This piece joins the base and shoulder servos of a toy robot arm and turns with them. Datum: base axis and table; x forward, y to the far side, z up.

- Both servos: body 22.5 x 12 mm, output 6 mm from the lead end, which faces forward. Ears 16.4 to 18.6 mm from the bottom, holes 27.8 mm apart.
- Base servo: output down on the axis, bottom at z 34.8.
- Shoulder servo: output to +y, axis at z 43.2, bottom at y -9.6.
- The upper arm's near rail, y -21.5 to -24.5, turns on this piece. It has a 5.2 mm eye with a 4.3 mm mouth, and goes on 1.8 mm further to +y, mouth facing 19.5° below forward. The arm is then pushed back to -y, its far rail on to the shoulder servo's horn, and screwed there.
- The arm's cross ties pass 24.7 mm from the shoulder axis. The arm swings from 80.5° behind upright to 99.5° ahead of it.
- Load: 0.10 N m at stall, arm 0.6 N.
- Indoors; 200 a year.

Two servos at right angles, close together, leave little room, so the body is a saddle under a cup with 1.9 mm between the two pockets. The base servo slides in from the near side and up against seats at z 18.4. The shoulder servo drops in from above, its ears on seats at y 6.8. Pockets have 0.25 mm a side, and 1.6 mm pilots take 2 mm tapping screws. Openings at the front let both leads out.

The near wall carries a stub with a 4.8 mm neck and a 7.2 mm head. Two flats, 4.0 mm apart, let the rail's mouth pass in its fitting position. Pushed home, the rail stands on the round neck and stays there. The top rear edge is 23.0 mm from the shoulder axis, inside the ties' path.

It is printed in PLA, top down, so the base servo's seats are clean top faces and the layers run along the stub.

CAD program (build123d, mm):

```python
"""Turret."""

from build123d import *

LOW = (Align.CENTER, Align.CENTER, Align.MIN)
CUT = Mode.SUBTRACT
LEAN = 20.5             # upper arm back from upright
FIT = 0.25              # round a servo's case
RUN = 0.2               # round a pivot
LEAD_IN = 0.4
PILOT = 1.6             # for 2 mm tapping screws
PILOT_DEPTH = 6.8
SERVO_L, SERVO_W = 22.5, 12
SERVO_NOSE = 6          # output axis to the lead's end
SERVO_TAIL = SERVO_L - SERVO_NOSE
SERVO_MID = SERVO_NOSE - SERVO_L / 2
EAR_PITCH = 27.8
EAR_LOW = 16.4
EARS = [SERVO_MID + s * EAR_PITCH / 2 for s in (1, -1)]
BASE_SERVO_Z = 34.8
SHOULDER_Z = 43.2
BAY_Y = -9.6            # bottom of the servo
SEAT_Y = BAY_Y + EAR_LOW
WALL, SIDE, FORK_Y = 2.1, 19.3, 24.5
PIN_D, PIN_HEAD, PIN_HEAD_T, PIN_EDGE = 4.8, 7.2, 2, 0.5
PIN_PLAY, PIN_BORE = 0.3, 2
PIN_END = FORK_Y + PIN_PLAY + PIN_HEAD_T
PIN_FLATS, SHIFT = 4, 1.8       # a hook passes its stub's flats while the arm stands so far off its horn
TURRET_FRONT, TURRET_REAR, TURRET_FAR = 11.3, -22.2, 9.3
TURRET_LOW, TURRET_TOP, TURRET_CORNER = 32.5, 49.2, 6.3
TURRET_BLOCK = 0.5      # the ear blocks reach from here to the seat
NOTCH_Z, NOTCH_Y = 41, (-15, -7.5)
WINDOW_Z, WINDOW_Y = 26.6, 3
HOOK_TURN = 40


def block(x, y, z, mode=Mode.ADD):
    """A box between two values on each axis."""
    with Locations((sum(x) / 2, sum(y) / 2, sum(z) / 2)):
        Box(abs(x[1] - x[0]), abs(y[1] - y[0]), abs(z[1] - z[0]), mode=mode)


def across(y, z=0):
    """The plane square to y, with x along x and its normal along +y."""
    return Plane((0, y, z), x_dir=(1, 0, 0), z_dir=(0, 1, 0))


def outline(points, blend=0.0):
    with BuildSketch(mode=Mode.PRIVATE) as s:
        with BuildLine():
            Polyline(*points, close=True)
        make_face()
        if blend:
            fillet(s.vertices(), blend)
    return s.sketch


def lead_in(mouth, length, width):
    """Chamfers the mouth of a square pocket, which lies under that plane."""
    with BuildSketch(mouth, mode=Mode.PRIVATE) as rim:
        Rectangle(length + 2 * LEAD_IN, width + 2 * LEAD_IN)
    extrude(rim.sketch, -LEAD_IN, taper=45, mode=CUT)


def pivot_stub(mouth):
    """Headed stub on the near wall. The hook, whose mouth points that way, passes its flats; once the arm is on its horn, it stands on the round neck and can't come off."""
    end, half = SHIFT - FORK_Y - RUN, PIN_FLATS / 2
    flat = outline([(-SIDE, half), (end, half), (end - LEAD_IN, PIN_D / 2), (-SIDE, PIN_D / 2)])
    with BuildPart(mode=Mode.PRIVATE) as stub:
        with Locations(across(-PIN_END)):
            Cylinder(PIN_HEAD / 2, PIN_HEAD_T, align=LOW)
            fillet(stub.edges().group_by(Axis.Y)[0], PIN_EDGE)
            Cylinder(PIN_D / 2, PIN_END - SIDE, align=LOW)
            Cylinder(PIN_BORE / 2, PIN_END - SIDE, align=LOW, mode=CUT)
        for side in (0, 180):
            extrude(Rot(0, mouth + side, 0) * (Plane.YZ * flat), PIN_D / 2, both=True, mode=CUT)
    return stub.part


seat, half = BASE_SERVO_Z - EAR_LOW, SERVO_W / 2
front, rear = SERVO_NOSE + FIT, -SERVO_TAIL - FIT
floor = SHOULDER_Z - half - FIT
with BuildPart() as turret:
    # Cup for the shoulder servo, open to the far side
    with BuildSketch(Plane.XY.offset(TURRET_LOW)) as cup:
        with Locations((TURRET_REAR, -SIDE)):
            Rectangle(TURRET_FRONT - TURRET_REAR, SIDE + SEAT_Y, align=(Align.MIN, Align.MIN))
        chamfer(cup.vertices().group_by(Axis.Y)[0], TURRET_CORNER)
    extrude(amount=TURRET_TOP - TURRET_LOW)
    with BuildSketch(Plane.XY.offset(floor)) as room:
        with Locations((TURRET_REAR + 1.5 * WALL, WALL - SIDE)):
            Rectangle(TURRET_FRONT - TURRET_REAR - 2.5 * WALL, SIDE - WALL + TURRET_BLOCK, align=(Align.MIN, Align.MIN))
        chamfer(room.vertices().group_by(Axis.Y)[0], TURRET_CORNER - WALL / 2)
    extrude(amount=TURRET_TOP, mode=CUT)
    # It has no floor between the servo and the near wall
    extrude(split(room.sketch, across(BAY_Y - FIT), Keep.BOTTOM, mode=Mode.PRIVATE), TURRET_LOW - floor, dir=(0, 0, 1), mode=CUT)
    # Saddle for the base servo, open to the near side
    block((TURRET_REAR, TURRET_FRONT), (-half, TURRET_FAR), (seat, floor))
    block((rear, front), (-half - FIT, half + FIT), (seat, BASE_SERVO_Z + FIT), CUT)
    block((rear, front), (BAY_Y - FIT, SEAT_Y), (floor, TURRET_TOP), CUT)
    lead_in(Plane((SERVO_MID, -half, (seat + TURRET_LOW) / 2 - LEAD_IN), x_dir=(1, 0, 0), z_dir=(0, -1, 0)), front - rear, TURRET_LOW - seat)
    lead_in(Plane((SERVO_MID, (BAY_Y + SEAT_Y) / 2, TURRET_TOP)), front - rear, SEAT_Y - BAY_Y)
    # Ways for the two leads
    block((0, TURRET_FRONT), (-half - FIT, WINDOW_Y), (WINDOW_Z, TURRET_LOW), CUT)
    notch = outline([(NOTCH_Y[0], TURRET_TOP), (NOTCH_Y[1], NOTCH_Z), (TURRET_BLOCK, NOTCH_Z), (TURRET_BLOCK, TURRET_TOP)])
    extrude(Plane.YZ.offset(front) * notch, TURRET_FRONT, dir=(1, 0, 0), mode=CUT)
    # Pilots for the ear screws
    with Locations(Plane((0, 0, seat), x_dir=(1, 0, 0), z_dir=(0, 0, -1))), Locations(*[(x, 0) for x in EARS]):
        CounterSinkHole(PILOT / 2, PILOT / 2 + LEAD_IN, PILOT_DEPTH, 90)
    with Locations(across(SEAT_Y, SHOULDER_Z)), Locations(*[(x, 0) for x in EARS]):
        CounterSinkHole(PILOT / 2, PILOT / 2 + LEAD_IN, PILOT_DEPTH, 90)
    with Locations((0, 0, SHOULDER_Z)):
        add(pivot_stub(HOOK_TURN - LEAN))

result = turret.part
```
